Four equal uprights form the corners of a robot's wheel clamp. They start level with the underside of a foot plate 110 mm square and 15 mm thick, in notches cut to suit them. That underside is the datum. They carry a 136 mm disc whose lower face is at 265 mm. Between them sits an air cylinder with square caps of 75.5 mm, held by a bulkhead 80.8 mm square and 6 mm thick, from 152 to 158 mm up. All three plates are welded to the uprights. Pulling a tire off its rim bends the clamp with 0.7 kN m and pushes it sideways with 1.5 kN, and turning the wheel twists it with 490 N m. Hoses and a sensor must be reached from the sides. That makes 48 uprights a year.

The uprights have to hug the corners of the bulkhead and leave the sides open. An angle section does both: its two inner faces lie against the bulkhead's corner and give two weld lines. Stock angle of 25 x 25 x 5 mm is sawn to 265 mm and needs no other work.

Twisting governs. Each upright stands about 53 mm from the axis, so 490 N m pushes it sideways with 2.3 kN. Between foot plate and bulkhead 137 mm are free, which gives 2,300 x 137 / 2 / 1,090 = 145 MPa. Bending of the clamp adds 700 / 0.106 = 6.6 kN along one upright, or 29 MPa on 225 mm², and the sideways push about 35 MPa. S355 carries the sum with about 40 % of its yield strength left, and welds easily.

The inner faces stand 2.7 mm clear of the cylinder's caps, so the cylinder slides in from the foot.

The model, in build123d:

```python
"""Clamp post."""

import math
from build123d import *

def outline(corners, radius=0):
    """A closed sketch; a corner is (x, y), or (x, y, its own radius)."""
    points = [c[:2] for c in corners]
    clockwise = sum(a[0] * b[1] - a[1] * b[0] for a, b in zip(points, points[1:] + points[:1])) < 0
    with BuildSketch() as sketch:
        Polygon(*points[:: -1 if clockwise else 1], align=None)
        for x, y, *own in corners:
            if r := own[0] if own else radius:
                fillet(sketch.vertices().sort_by_distance((x, y, 0))[0], r)
    return sketch.sketch


def prism(sketch, z0, z1, plane=Plane.XY, draft=0, mode=Mode.ADD):
    """Extrudes a sketch from z0 to z1 of a plane; with draft it narrows toward z1."""
    way = plane.z_dir * math.copysign(1, z1 - z0)
    faces = [f if f.normal_at().dot(way) > 0 else -f for f in (plane.offset(z0) * sketch).faces()]
    return extrude(faces, abs(z1 - z0), taper=draft, mode=mode)


POST = 25
POST_WALL = 5
POST_LENGTH = 265

with BuildPart() as post:
    prism(outline([(0, 0), (POST, 0), (POST, POST_WALL), (POST_WALL, POST_WALL), (POST_WALL, POST), (0, POST)]), 0, POST_LENGTH)

result = post.part
```
